- Carries one guide roller under a sliding table and sets its distance from the rail, at least 0.3 mm each way. It is then locked.
- Stack from below: roller, 6 mm bore, 10 mm wide, inner ring 11 mm across; spacer, 6.1 mm bore, 1.5 mm; table, 7 mm thick with a 5 mm hole; washer, 1 mm; M5 lock nut, 6.2 mm high.
- It is turned and held by a key from above while a box spanner gives the nut 4 N m.
- The table's top is 27.5 mm above the roller's underside; nothing may stand out of it.
- Below the roller, the rail's side passes 7.5 mm from the roller's axis.
- Load about 40 N a roller.
- Indoors; 900 a year.

The nut loads this stud far more than the roller does. 4 N m on M5 can give up to 4 / (0.2 x 0.005) = 4,000 N, or 280 MPa on the thread's 14.2 mm². That is more than a free-cutting stainless steel will stand, so the stud is 42CrMo4, zinc plated.

The 5.98 mm journal and the 4.98 mm shank are 0.4 mm out of line, so half a turn moves the roller by 0.8 mm. The shank still lies within the journal's outline, and roller and spacer slide on over it. The shank is turned in jaws bored off centre.

The journal is 11.2 mm long and the roller and spacer together 11.5 mm, so the nut clamps them against the table. The head is 10.5 mm across, to bear on the inner ring only, and 2.5 mm high. The top ends at 27 mm, 0.5 mm under the table's face, with a 2.5 mm hexagon socket for the key.

CAD program (FreeCAD, mm):

```python
"""Eccentric stud. The roller's journal lies on z, and the shank that turns in the carriage beside it."""

import math

import FreeCAD as App
import Part
from FreeCAD import Vector

EDGE = 0.5
ROLLER_BORE = 6
STUD_L = 27
STUD_D = ROLLER_BORE - 0.02
THROW, ECCENTRIC_HEAD, ECCENTRIC_JOURNAL = 0.4, (10.5, 2.5), 11.2
ECCENTRIC_HOLE, ECCENTRIC_THREAD, ECCENTRIC_KEY = 5, 9, 2.5
ECCENTRIC_D, ECCENTRIC_PILOT = ECCENTRIC_HOLE - 0.02, (2.55, 3)  # the broach's pilot: across, deep


def hex_socket(top, across, depth):
    radius = across / 2 / math.cos(math.pi / 6)
    corners = [Vector(radius * math.cos(i * math.pi / 3), radius * math.sin(i * math.pi / 3), top) for i in range(6)]
    return Part.Face(Part.makePolygon(corners + corners[:1])).extrude(Vector(0, 0, -depth))


plain = STUD_L - ECCENTRIC_THREAD
profile = [(0, 0), (ECCENTRIC_D / 2, 0), (ECCENTRIC_D / 2, plain), (2.5, plain), (2.5, STUD_L - EDGE), (2.5 - EDGE, STUD_L), (0, STUD_L)]
points = [Vector(x, 0, z) for x, z in profile]
shank_end = Part.Face(Part.makePolygon(points + points[:1])).revolve(Vector(0, 0, 0), Vector(0, 0, 1), 360)
shank_end = shank_end.cut(hex_socket(STUD_L, ECCENTRIC_KEY, ECCENTRIC_KEY))
pilot_d, pilot_depth = ECCENTRIC_PILOT
shank_end = shank_end.cut(Part.makeCylinder(pilot_d / 2, pilot_depth, Vector(0, 0, STUD_L - pilot_depth)))

piece = Part.makeCylinder(STUD_D / 2, ECCENTRIC_JOURNAL)
piece = piece.fuse(Part.makeCylinder(ECCENTRIC_HEAD[0] / 2, ECCENTRIC_HEAD[1], Vector(0, 0, -ECCENTRIC_HEAD[1])))
piece = piece.fuse(shank_end.translated(Vector(-THROW, 0, 0))).removeSplitter()

result = piece
Part.show(result)
```
